Design the output shaft of a servo with its gear. It gives 2.45 N·m at stall and carries 2.5 kg. Z 0 is the gear's underside, Z toward the horn.

- Driving pinion: 10 teeth, module 0.5, 20°, shift +0.4, Z 0 to 4.6, centres 10.75 mm, ratio 3.3:1. On its axis turn a 14.5 mm wheel at Z 4.6 to 6.6 and a 15.7 mm wheel at Z -3.8 to -2.8.
- Bearings: 6 × 13 × 3.5 from Z 7.2 up; 4 × 10 × 3 from Z -4.3 down.
- Horn: 25-tooth, 5.9 mm spline, socket 4 mm deep, M3 screw. The case ends at Z 11.7.
- End stops: fixed blocks at ±100° from mid-travel, which is the side facing away from the pinion, from radius 6.6 outward, Z 4.4 to 7.2.
- Below Z -7.5 the shaft turns a sensor's coupler, in one position only, within 2 mm. The coupler's bore is 3.1 mm with a flat 1 mm from the axis, which faces away from the pinion at mid-travel.

50,000 a year.

Gear, stop, spline and a flatted end on one shaft would take many cuts from bar. At this volume I mould the shape in metal powder, then tap it, case harden it and grind only the two journals.

The ratio gives 33 teeth, 4 mm wide. They carry 2.45 / 0.00825 = 297 N, roughly 370 MPa at the root, hence the hardening. The wheel is cored from below to a 1.4 mm web, which saves mass and evens out the section.

The hubs are 6.6 mm above and 5.2 mm below, which lets both neighbouring wheels pass. Their shoulders leave 0.15 mm of float between the bearings.

A flat-sided lug, 1.8 mm thick and reaching 8.45 mm, meets the stops. Its flat face spreads more than 300 N.

The spline ends at Z 16, 4.3 mm clear of the case, so a horn seats fully. The M3 thread is 5.5 mm deep. At the bottom a 2 mm tang with one flat fits the coupler one way only.

CAD program (build123d, mm):

```python
"""Output gear. Wheel, stop lug, two journals, spline and tang in one; the wheel's underside is on z = 0.

The levels in capitals, TOP_Z to SPLINE_Z, count from the case's far face, 29.8 mm below that.
"""

import math
from typing import NamedTuple
from build123d import *

BOTTOM_H, SHELL_H, TOP_H = 11.5, 17, 12
DRAFT = 0.5
LEAD_IN = 0.3
INNER_R = 0.5
UPPER_REBATE = 5
DECK_T = 2
NECK_H = 1


class Gear(NamedTuple):
    module: float
    teeth: int
    shift: float
    width: float
    backlash: float = 0.01  # most of it comes off the wheels, so that the pinions keep a land on their tips
    pressure: float = 20

    @property
    def pitch_r(self):
        return self.module * self.teeth / 2

    @property
    def tip_r(self):
        return self.pitch_r + self.module * (1 + self.shift)

    @property
    def root_r(self):
        return self.pitch_r - self.module * (1.25 - self.shift)


SHIFT = 0.4
PINION_1 = Gear(0.3, 11, SHIFT, 3.9)
PINION_3, OUTPUT = Gear(0.5, 10, SHIFT, 6.9), Gear(0.5, 33, -SHIFT, 4, 0.04)
STUB_3 = (5.4, 2.3)
PRESS = 0.02
GEAR_ROOM, END_PLAY = 0.6, 0.2  # between faces that pass each other, and the gears' float on their pins
BUSH_PROUD = 0.1
DECK_BUSH_FLANGE = (6.5, 0.4)
SPLINE_TEETH, SPLINE_D, SPLINE_ROOT_D, SPLINE_LAND = 25, 5.9, 5.3, 0.18  # 25T servo horn spline
SPLINE_L, SPLINE_CLEAR = 4.5, 4.3  # a horn's socket, 4 deep, seats clear of the neck
HUB_D, LOWER_HUB_D, JOURNAL_PLAY, OUTPUT_PLAY = 6.6, 5.2, 0.005, 0.15
WEB_D, WEB_T = 11.8, 1.4  # the wheel is cored from below
HORN_THREAD, HORN_THREAD_DEPTH, HORN_DRILL = 3, 5.5, 2.5  # M3 horn screw
UPPER_BEARING, LOWER_BEARING = (6, 13, 3.5), (4, 10, 3)  # 618/6 and MR104, both open: bore, outside, width
RELIEF = 0.2
LUG_T, LUG_H, LUG_R = 1.8, 2.8, 8.45  # meets the end stops
COUPLER_PLAY = 0.1
TANG_L = 2
POT_SHAFT_D = 3
POT_FLAT = 1
TOP_Z = BOTTOM_H + SHELL_H
CASE_H = TOP_Z + TOP_H
DECK_Z = TOP_Z - UPPER_REBATE
GEAR_1_Z = DECK_Z + DECK_T + DECK_BUSH_FLANGE[1]
GEAR_3_Z = GEAR_1_Z + PINION_1.width
WHEEL_3_Z = GEAR_3_Z + PINION_3.width - STUB_3[1]
OUTPUT_Z = WHEEL_3_Z - GEAR_ROOM - OUTPUT.width
TOP_BUSH_Z = GEAR_3_Z + PINION_3.width + END_PLAY
UPPER_BEARING_Z = TOP_BUSH_Z + BUSH_PROUD
LOWER_BEARING_Z = DECK_Z + DECK_T - LOWER_BEARING[2]
TANG_Z = LOWER_BEARING_Z - RELIEF
SPLINE_Z = CASE_H + NECK_H + SPLINE_CLEAR
OUTPUT_L = SPLINE_Z - OUTPUT_Z
UP = (Align.CENTER, Align.CENTER, Align.MIN)


def level(z):
    return Plane.XY.offset(z)


def discs(d, z, points):
    with BuildSketch(level(z)) as plan:
        with Locations(*points):
            Circle(d / 2)
    return plan.sketch


def flatted(d, flat, z=0.0):
    """A shaft's section with one flat, on +X."""
    with BuildSketch(level(z)) as section:
        Circle(d / 2)
        with Locations((flat, 0)):
            Rectangle(d, d, align=(Align.MIN, Align.CENTER), mode=Mode.SUBTRACT)
    return section.sketch


def teeth(gear, tip_r=None, root_r=None, z=0.0):
    """Involute teeth with round roots, the first one on +X; tip_r and root_r cut them short."""
    tip_r, root_r = tip_r or gear.tip_r, root_r or gear.root_r
    alpha = math.radians(gear.pressure)
    base_r = gear.pitch_r * math.cos(alpha)
    thick = gear.module * (math.pi / 2 + 2 * gear.shift * math.tan(alpha)) - gear.backlash
    start_r = max(root_r + 0.35 * gear.module, base_r)
    radii = [start_r + (tip_r - start_r) * (k / 4) ** 1.5 for k in range(5)]

    def half(r):
        roll = math.acos(min(1, base_r / r))
        return thick / (2 * gear.pitch_r) + math.tan(alpha) - alpha - math.tan(roll) + roll

    def at(r, angle):
        return r * math.cos(angle), r * math.sin(angle)

    step = 2 * math.pi / gear.teeth
    with BuildSketch(level(z)) as plan:
        with BuildLine():
            for mid in (k * step for k in range(gear.teeth)):
                for side in (-1, 1):
                    Spline(*[at(r, mid + side * half(r)) for r in radii])
                ThreePointArc(at(tip_r, mid - half(tip_r)), at(tip_r, mid), at(tip_r, mid + half(tip_r)))
                ThreePointArc(at(start_r, mid + half(start_r)), at(root_r, mid + step / 2), at(start_r, mid + step - half(start_r)))
        make_face()
    return plan.sketch


def turned(profile):
    """A section for revolving about Z, from (radius, z) corners."""
    with BuildSketch(Plane.XZ) as section:
        with BuildLine():
            Polyline(*profile, close=True)
        make_face()
    return section.sketch


OUTPUT_SHOULDER = UPPER_BEARING_Z - OUTPUT_PLAY - OUTPUT_Z
LOWER_SHOULDER = LOWER_BEARING_Z + LOWER_BEARING[2] - OUTPUT_Z


def spline_section(z):
    step, corners = 360 / SPLINE_TEETH, []
    for k in range(SPLINE_TEETH):
        for d, mid in ((SPLINE_D, k * step), (SPLINE_ROOT_D, (k + 0.5) * step)):
            corners += [Vector(d / 2, 0).rotate(Axis.Z, mid + side * math.degrees(SPLINE_LAND / d)) for side in (-1, 1)]
    with BuildSketch(level(z)) as section:
        Polygon(*corners, align=None)
    return section.sketch


spline_z, tang_z, tip = OUTPUT_L - SPLINE_L, TANG_Z - OUTPUT_Z, SPLINE_D / 2
with BuildPart() as gear:
    extrude(teeth(OUTPUT), OUTPUT.width, dir=(0, 0, 1))
    extrude(discs(WEB_D, 0, [(0, 0)]), OUTPUT.width - WEB_T, taper=3, mode=Mode.SUBTRACT)
    with Locations((0, 0, OUTPUT.width)):
        Box(LUG_R, LUG_T, LUG_H, align=(Align.MIN, Align.CENTER, Align.MIN))
        Cylinder(HUB_D / 2, OUTPUT_SHOULDER - OUTPUT.width, align=UP)
        Cylinder((UPPER_BEARING[0] - JOURNAL_PLAY) / 2, spline_z - OUTPUT.width, align=UP)
    chamfer(gear.edges().group_by(Axis.Z)[-1], LEAD_IN)
    extrude(spline_section(spline_z - LEAD_IN), SPLINE_L + LEAD_IN)
    revolve(turned([(tip - 0.4, OUTPUT_L + 0.2), (tip + 0.2, OUTPUT_L + 0.2), (tip + 0.2, OUTPUT_L - 0.4)]), Axis.Z, mode=Mode.SUBTRACT)

    # The lower hub passes the 15.7 mm wheel; the journal under it runs in the lower bearing, and the tang drives the coupler
    extrude(discs(LOWER_HUB_D, OUTPUT.width - WEB_T, [(0, 0)]), LOWER_SHOULDER - OUTPUT.width + WEB_T, taper=DRAFT)
    fillet(gear.edges(Select.LAST).group_by(Axis.Z)[-1], INNER_R)
    extrude(discs(LOWER_BEARING[0] - JOURNAL_PLAY, LOWER_SHOULDER, [(0, 0)]), tang_z - LOWER_SHOULDER)
    chamfer(gear.edges().group_by(Axis.Z)[0], LEAD_IN)
    extrude(flatted(POT_SHAFT_D + COUPLER_PLAY + PRESS, POT_FLAT + PRESS, tang_z), -TANG_L)
    chamfer(gear.edges().group_by(Axis.Z)[0], LEAD_IN)

    # Core hole and horn thread
    extrude(discs(HORN_DRILL, OUTPUT_L, [(0, 0)]), OUTPUT.width - OUTPUT_L, mode=Mode.SUBTRACT)
    extrude(discs(HORN_THREAD, OUTPUT_L, [(0, 0)]), -HORN_THREAD_DEPTH, mode=Mode.SUBTRACT)

result = gear.part
```
